The electrical box on the front of a cooling cabinet needs a hinged door that carries the operator's screen and the isolator's handle. It stands into a walkway.

- The box's mouth is 900 × 540 mm. A foam seal bears on a band 4 to 21 mm in from its edge.
- Devices in the box reach its mouth. The screen reaches 45 mm behind the door's face, and cables need about 40 mm between.
- Screen: centred, cut-out 406 × 242 mm, bezel 430 × 266.
- Isolator handle, seen from outside: 295 mm left of centre and 170 above. M22 cut-out with flats that resist its torque, and two M5 screws 29 mm above and below.
- Latches pull on 8 mm pins, welded inside the top and bottom walls 9 mm from the door's rim.
- 300 a year.

The door is a deep tray rather than a flat sheet, since screen and cables have to fit in front of the devices. At 87 mm deep it leaves more than 40 mm behind the screen.

It is laser cut and folded from 1.5 mm steel, then powder coated. The front edges are bevelled, 20 mm in over 65 mm of depth, which blunts the corners that stand into the walkway. Behind the bevel the walls run straight for 22 mm, so the latch pins have a square wall to be welded to.

I have the four corner seams TIG welded shut from face to rim and ground smooth before the door is coated. Folding alone leaves them open, with a hole about 4 mm wide at each front corner and bare sheet edges toward the walkway. The holes are filled with weld over a copper backing. The model leaves out the beads.

The left and right walls end in 21 mm return lips for the seal. I leave top and bottom plain, because lips on all four sides would meet at the corners when folded. Strips welded in there complete the band.

The isolator's hole is cut at 22.7 mm with flats of 20.4, so that it suits an M22 part once painted. Two 5.5 mm holes take its screws.

The model, in FreeCAD:

```python
"""Box door. Its outer face is z = 0 and the rim rises inward; y is up, and x points left as seen from outside."""

import math

import FreeCAD as App
import Part
from FreeCAD import Vector

WIDTH = 900
SKIN = 1.5
M5_HOLE = 5.5
LIP = 21
LATCH_D = 22
LATCH_FLAT = 20
BOX_H, BOX_DEPTH, DOOR_FRONT, BEVEL, BEVEL_DEPTH, BEVEL_R = 540, 109, 200, 20, 65, 4
BOX_GAP = 4
DOOR_DEPTH = DOOR_FRONT - BOX_DEPTH - BOX_GAP
SCREEN_CUT = (406, 242)
ISOLATOR_AT = (-295, 170)
CATCH_SCREWS = [(0, -29), (0, 29)]


def tray_walls(across, along, t, folds, edge):
    """A tray's floor with two walls, mitred to meet their neighbours. Folds are (inset, height, inside radius); the edge has no radius."""
    wall = [Vector((across - t) / 2 - inset, 0, t / 2 + z) for inset, z, *_ in (*folds, edge)]
    radii = [r + t / 2 for *_, r in folds]
    path = [Vector(0, 0, t / 2), *wall]

    def reach(p):
        return p.x + (along - across - t) / 2 - 0.1

    # Bends, each from the end of one flat to the start of the next
    side = []
    ends = []
    for before, corner, after, r in zip(path, path[1:], path[2:], radii):
        d0, d1 = (corner - before).normalize(), (after - corner).normalize()
        turn = d0.getAngle(d1)
        setback = r * math.tan(turn / 2)
        a, b = corner - d0 * setback, corner + d1 * setback
        outward = (d0 - d1).normalize()
        centre = corner - outward * (r / math.cos(turn / 2))
        spokes = [(a - centre).normalize(), outward, (b - centre).normalize()]
        inner = [centre + s * (r - t / 2) for s in spokes]
        outer = [centre + s * (r + t / 2) for s in spokes]
        half = min(reach(a), reach(b)) if ends else a.x + (along - across) / 2
        profile = Part.Wire([
            Part.Arc(*inner).toShape(),
            Part.LineSegment(inner[2], outer[2]).toShape(),
            Part.Arc(outer[2], outer[1], outer[0]).toShape(),
            Part.LineSegment(outer[0], inner[0]).toShape(),
        ])
        side.append(Part.Face(profile).translated(Vector(0, -half, 0)).extrude(Vector(0, 2 * half, 0)))
        ends += [a, b]
    ends.append(wall[-1])

    # Mitred flats between the bends
    for a, b in zip(ends[1::2], ends[2::2]):
        d = b - a
        offset = Vector(d.z, 0, -d.x).normalize() * (t / 2)
        corners = [
            Vector(a.x, -reach(a), a.z),
            Vector(a.x, reach(a), a.z),
            Vector(b.x, reach(b), b.z),
            Vector(b.x, -reach(b), b.z),
        ]
        flat = Part.Face(Part.makePolygon([*corners, corners[0]]))
        side.append(flat.translated(offset * -1).extrude(offset * 2))

    x = ends[0].x
    y = x + (along - across) / 2
    floor = Part.makeBox(2 * x, 2 * y, t, Vector(-x, -y, 0))
    opposite = [s.mirror(Vector(0, 0, 0), Vector(1, 0, 0)) for s in side]
    return floor.multiFuse(side + opposite)


def tray(w, h, t, depth, lips=None, radius=0, folds=()):
    """Sheet folded up all round from z = 0. The two walls across the axis that lips names end in a return lip."""
    radius = radius or t
    folds = folds or [(0, 0, radius)]
    plain, lipped = (folds, (0, depth - t / 2)), ([*folds, (0, depth - t, radius)], (LIP - t / 2, depth - t))
    x_walls = tray_walls(w, h, t, *(lipped if lips == "x" else plain))
    y_walls = tray_walls(h, w, t, *(lipped if lips == "y" else plain))
    return x_walls.fuse(y_walls.rotated(Vector(0, 0, 0), Vector(0, 0, 1), 90)).removeSplitter()


def latch_hole():
    """The usual quarter-turn cut-out: once coated, 22.5 across and 20.2 over four flats."""
    flat = LATCH_FLAT + 0.4
    square = Part.makeBox(flat, flat, SKIN, Vector(-flat / 2, -flat / 2, 0))
    return Part.makeCylinder(LATCH_D / 2 + 0.35, SKIN).common(square)


# The corner seams are welded shut and ground before coating; the beads aren't drawn
door = tray(WIDTH, BOX_H, SKIN, DOOR_DEPTH, lips="x", folds=[(BEVEL, 0, BEVEL_R), (0, BEVEL_DEPTH, BEVEL_R)])

screen = Part.makeBox(*SCREEN_CUT, SKIN, Vector(-SCREEN_CUT[0] / 2, -SCREEN_CUT[1] / 2, 0))
isolator = Vector(-ISOLATOR_AT[0], ISOLATOR_AT[1], 0)
latch = latch_hole().translated(isolator)
catch = [Part.makeCylinder(M5_HOLE / 2, SKIN, isolator + Vector(x, y, 0)) for x, y in CATCH_SCREWS]

result = door.cut([screen, latch, *catch])
Part.show(result)
```
